Four equal posts carry the goods floor of a delivery robot above its lower plate. Design the post.

- Lower plate's top face to the floor's underside: 172 mm.
- Both plates are 4 mm thick with 5.5 mm holes, and M5 x 16 screws come through them from outside.
- Goods and upper body together press with 460 N; assume that one post may briefly take all of it.
- Braking pushes the top sideways with about 20 N a post.
- Cables are tied round the posts, so no sharp burrs.
- Dry, indoors. 8,000 posts a year.

I saw this post from a standard 20 x 20 mm aluminium profile. Its centre bore of 4.2 mm is already the core hole for M5, so each end needs only a tap, and neither drilling nor turning. The square sides give cable ties a firm seat.

The length is 172 mm, and the threads run 16 mm deep. A 16 mm screw reaches 12 mm in through the plate, which leaves 4 mm before the thread ends.

Strength is no issue. About 187 mm² of section remain at the tapped ends, so 460 N makes 2.5 MPa. The broad square end also resists the sideways push better than a thin rod's shoulder would. After sawing and tapping, the ends are deburred; dry indoors, the aluminium needs no coating.

The part in build123d (millimetres):

```python
"""Pillar."""

from build123d import *

ARC_Z = 870
PLATE = 4
NECK_Z = 284
FLOOR_Z = 460
TOP_Z = ARC_Z - PLATE
NECK_TOP = NECK_Z + PLATE
FLOOR_TOP = FLOOR_Z + PLATE
END_THREAD = 16  # tapped depth at each end
PROFILE = 20
CUT = Mode.SUBTRACT
PROFILES = {"Pillar": FLOOR_Z - NECK_TOP, "Upright": TOP_Z - FLOOR_TOP}
PROFILE_BORE, T_SLOT = 4.2, [(10, 3.1), (8.2, 3.1), (8.2, 5.5), (6.8, 5.5), (4.2, 2.9)]  # 20 x 20 profile, slot 6


def profile_outline():
    side = [(x, -y) for x, y in T_SLOT] + T_SLOT[::-1] + [(PROFILE / 2, PROFILE / 2)]
    return [(c * x - s * y, s * x + c * y) for c, s in ((1, 0), (0, 1), (-1, 0), (0, -1)) for x, y in side]


length = PROFILES["Pillar"]

with BuildPart() as bar:
    with BuildSketch():
        Polygon(*profile_outline(), align=None)
        Circle(PROFILE_BORE / 2, mode=CUT)
    extrude(amount=length)
    with Locations((0, 0, END_THREAD / 2), (0, 0, length - END_THREAD / 2)):
        Cylinder(5 / 2, END_THREAD, mode=CUT)

result = bar.part
```
